An encoder's glass code disc has to be mounted on its spindle, together with a small magnet by which the turns are counted.

Zero is the rear face of the spindle's bearing, 8 × 16 × 5. The piece rests on the inner ring, about 10.5 across, and must not touch the outer one. The spindle's end is 6.02 js6 and stands out by 3.5. The disc has a bore of 12 and is 43 across and 1 thick; its underside lies at 3.5. The magnet, 6 across and 2 thick, sits on the axis with its base at 3.5, and its field is read by sensors above it. A lamp holder stands beyond radius 13.9, up to a height of 2.

Disc and magnet are glued. 3,000 rpm, 100 °C, 10,000 a year.

The disc must run true to the spindle, so bore, table and spigot are turned in one clamping and the hub is then parted off. Brass C360 turns easily to H6. It isn't magnetic, so it doesn't draw the counting magnet's field away from the sensors.

The bore is 6 H6 and presses onto the spindle 0.008 to 0.024 mm tight. A nose 10.2 mm across and 1 mm high rests on the inner ring and lifts the rest clear of the outer one.

The table for the disc is 20 mm across, which gives a glue face 4 mm wide and stays 3.9 mm inside the lamp holder. Above it a spigot of 11.96 mm fits the disc's bore with 0.04 mm of play, so that the disc can be shifted true before the glue sets.

The spigot is bored to 6.1 mm, 2 mm deep. The magnet drops in flush and rests on the spindle's end.

CAD program (CadQuery, mm):

```python
"""Disc hub."""

import cadquery as cq

PLAY = 0.04  # on the diameter of a spigot
SMALL_BEARING, SMALL_BEARING_Z = (8, 16, 5), 150.5  # two 688 in the encoder, back to back
SMALL_WAVE = (15.8, 12.8, 0.15, 1.5)  # between the outer rings of the two 688; 2.2 high when free: 10 N of preload
SPINDLE_NECK_D = 10.2
SPINDLE_END_D = 6
DISC_BORE = 12
DISC_Z = 165.5
TABLE_D = 20
COUNT_MAGNET, COUNT_SEAT_D = (6, 2), 6.1
SMALL_WAVE_Z = SMALL_BEARING_Z + SMALL_BEARING[2]
SMALL_BEARING_ZS = SMALL_BEARING_Z, SMALL_WAVE_Z + SMALL_WAVE[3]
SMALL_BEARING_END = SMALL_BEARING_ZS[1] + SMALL_BEARING[2]

HUB_TABLE = DISC_Z - SMALL_BEARING_END
HUB_L = HUB_TABLE + COUNT_MAGNET[1]
HUB_NOSE = 1
HUB_LINE = [((DISC_BORE - PLAY) / 2 - 0.3, HUB_L), ((DISC_BORE - PLAY) / 2, HUB_L - 0.3), ((DISC_BORE - PLAY) / 2, HUB_TABLE), (TABLE_D / 2, HUB_TABLE), (TABLE_D / 2, HUB_NOSE)]


def make_disc_hub():
    return (
        cq.Workplane("XZ")
        .polyline([(0, HUB_L), *HUB_LINE, (SPINDLE_NECK_D / 2, HUB_NOSE), (SPINDLE_NECK_D / 2, 0), (0, 0)])
        .close()
        .revolve(360, (0, 0, 0), (0, 1, 0))
        .faces(">Z")
        .workplane(origin=(0, 0, 0))
        .cboreHole(SPINDLE_END_D, COUNT_SEAT_D, COUNT_MAGNET[1])
    )


result = make_disc_hub()
```
